- Job: spreads the status light of a wall-mounted car charger evenly over a slit in its front cover, and closes the slit against rain.
- Slit: 57 × 2.2 mm with round ends, long side up, in a 2.5 mm wall that leans back 8.5° from vertical. The slit's sides run horizontally, not square to the wall.
- On the wall's inner side the slit is widened by 0.5 mm all round, 0.5 mm deep.
- Light source: a bar of about 57 × 2.6 mm, ending 4.5 mm behind the wall's outer face. The cover comes off for service, so nothing may touch the bar.
- It is fitted from inside the cover and must not push through under a finger.
- Outdoors, -30 to +40 °C, in sun.
- 100,000 a year.

The piece must look like part of the cover's face and resist a push from in front. I mould it in an opal, UV-stabilised polycarbonate, which scatters the light and stays tough in the cold; a plain grade would yellow and turn brittle in the sun.

A stem of 56.8 × 2.0 mm fills the slit with 0.1 mm a side and ends flush with the face. Its sides run horizontally like the slit's, so it slides straight in, and its ends are cut to the 8.5° lean. Behind the wall a flange of 63 × 8.2 mm, 1.1 mm thick, overlaps the slit by 3 mm all round. That gives over 300 mm² for the adhesive, which alone holds the piece against a finger's push from in front.

The flange's back lies 3.6 mm behind the outer face, which leaves 0.9 mm to the light bar. A 0.5 mm fillet joins stem and flange; the slit's widened inner edge makes room for it. The mould parts through the flange and is gated at its side, so no gate mark shows.

CAD program (CadQuery, mm):

```python
"""Diffuser, drawn in its place on the charger.

X runs across, Y up and Z forward from the wall that the charger hangs on.
The slit's middle is at Y = 156; FACET is the outer face of the cover's wall.
"""

import cadquery as cq

WALL = 2.5
FINE_FILLET = 0.5
HEIGHT = 256
TOP_DEPTH = 73
FACET_LEAN = 8.5
GLUE = 0.1
SLIT_Y = 156
SLIT_L = 57
SLIT_W = 2.2
FACET = cq.Plane(cq.Location((0, HEIGHT, TOP_DEPTH), (-FACET_LEAN, 0, 0)))


def inside_corner(edge):
    """Whether an edge runs round the foot of the narrow layer."""
    box = edge.BoundingBox()
    depth = -FACET.toLocalCoords(edge.Center()).z
    return abs(depth - WALL) < 0.01 and box.xmin > -SLIT_W and box.xmax < SLIT_W


def layer(outline, plane, outer, inner):
    """An outline, seen from the front, between two depths under a slanted face."""
    slab = (
        cq.Workplane(plane)
        .workplane(offset=-inner)
        .rect(400, 400)
        .extrude(inner - outer)
    )
    return outline.extrude(130).intersect(slab)


def slit(grow):
    return (
        cq.Workplane("XY")
        .center(0, SLIT_Y)
        .slot2D(SLIT_L + 2 * grow, SLIT_W + 2 * grow, 90)
    )


diffuser = (
    layer(slit(-GLUE), FACET, 0, WALL + 0.5)
    .union(layer(slit(3), FACET, WALL, WALL + 1.1))
    .edges()
    .filter(inside_corner)
    .fillet(FINE_FILLET)
)

result = diffuser
```
